- Holds the outer ring of a joint motor's front bearing against its shoulder, in both directions of thrust.
- Datum: the bearing's inner end face, z = 0, z pointing away from the bearing.
- Bearing: 45 × 58 × 7, shielded. Only the outer ring, outside 55 mm diameter, may be touched.
- Housing: an aluminium hub, threaded M60 × 1 from z 1.7 to its end at z 6. Nothing may stand beyond the hub.
- A sleeve of 48.5 mm diameter turns inside.
- Loads: 276 N radial and 260 N axial at the bearing. The housing seat loosens by about 0.05 mm when hot, so the clamp must also stop the ring creeping.
- Up to 95 °C; 600 a year. It must come out for a bearing change.

Because a plain seat no longer grips the bearing when hot, end clamping would have to. Drawn to 30 N·m, an M60 thread gives about 30/(0.2 × 0.06) = 2.5 kN. At 0.15 friction the ring's two clamped faces resist 2 × 375 = 750 N when cold. Hot, the hub outgrows the ring by 7 × 11×10⁻⁶ × 75 = 0.006 mm while 2.5 kN squeezes ring and nose by only about 0.0002 + 0.0003 = 0.0005 mm. Unless thread and hub flex far more than that, the clamp is gone, so the retainer alone can't be relied on to stop creep when hot. The hub's designer is therefore asked for a groove in the seat, for an FKM O-ring 58 × 1 that grips the bearing: 59.5 mm in diameter, 1.4 mm wide, its middle 1.5 mm from the shoulder. It squeezes the cord by 1 − (59.5 − 58)/2 = 0.25 mm, of which the hot seat gives back only about 0.025 mm. The groove lies clear of the retainer. Creep still needs a test.

- The nose is 2 mm long, 57.6 mm outside and 55 mm inside, so it meets only the outer ring. 
- Behind it the ring thickens inward to a 50.5 mm bore, 1 mm clear of the turning sleeve and 2 mm off the bearing's face.
- The thread runs from z 2 to 6, and the ring ends flush with the hub. It is fitted with low-strength thread lock, so that it can't back off when the clamp is lost, yet comes out for a bearing change; on so large a thread a medium grade could overload the socket's pins.
- Four blind 2.5 mm holes take a pin socket, since no hexagon would fit in this space.

It is 6061-T6, like the hub, so the thread fit doesn't change with heat. Nose and thread are turned in one chucking, so that the nose presses squarely.

The part in build123d (millimetres):

```python
"""Bearing retainer. A threaded ring that touches only the outer ring, with its nose at z = 0."""

import math
from build123d import *

EDGE = 0.4  # broken edges
LEAD_IN = 0.5
SPANNER_HOLE, SPANNER_HOLES = (2.5, 2.5, 2.5, 2.5, 118), 4  # blind, for a pin socket
ABUTMENT_D = 55  # shoulder and retainer touch the outer ring only
RETAINER_D, RETAINER_BORE, RETAINER_L, RETAINER_PCD = 60, 50.5, 6, 54.8  # M60 x 1
NOSE_D, NOSE_L = 57.6, 2  # where the retainer bears on the outer ring


def chamfered(corners):
    """Points (diameter, z) of an outline whose corners are (diameter, z) or (diameter, z, chamfer)."""
    points = []
    for k, (d, z, *size) in enumerate(corners):
        for other in (corners[k - 1], corners[(k + 1) % len(corners)]) if size else ():
            share = size[0] / math.hypot((other[0] - d) / 2, other[1] - z)
            points.append((d + share * (other[0] - d), z + share * (other[1] - z)))
        if not size:
            points.append((d, z))
    return points


def section(corners):
    """The half section of a turned piece."""
    with BuildSketch(Plane.XZ) as half:
        with BuildLine():
            Polyline([(d / 2, z) for d, z in chamfered(corners)], close=True)
        make_face()
    return half.sketch


def blind_hole(size, depth, drill, drilled, point):
    """What a tapped, reamed or drilled blind hole takes away, from z = 0 downward."""
    tip = drill / 2 / math.tan(math.radians(point / 2))
    step = [(drill, -depth), (drill, -drilled)] if drill < size else []
    with BuildPart() as hole:
        revolve(section([(0, 0), (size, 0), (size, -depth), *step, (0, -drilled - tip)]), Axis.Z)
    return hole.part


corners = [
        (ABUTMENT_D, 0), (NOSE_D, 0), (NOSE_D, NOSE_L), (RETAINER_D, NOSE_L, LEAD_IN), (RETAINER_D, RETAINER_L, LEAD_IN),
        (RETAINER_BORE, RETAINER_L, EDGE), (RETAINER_BORE, NOSE_L), (ABUTMENT_D, NOSE_L)]
pcd = RETAINER_PCD
top = RETAINER_L

with BuildPart() as nut:
    revolve(section(corners), Axis.Z)
    with Locations((0, 0, top)):
        with PolarLocations(pcd / 2, SPANNER_HOLES):
            add(blind_hole(*SPANNER_HOLE), mode=Mode.SUBTRACT)

result = nut.part
```
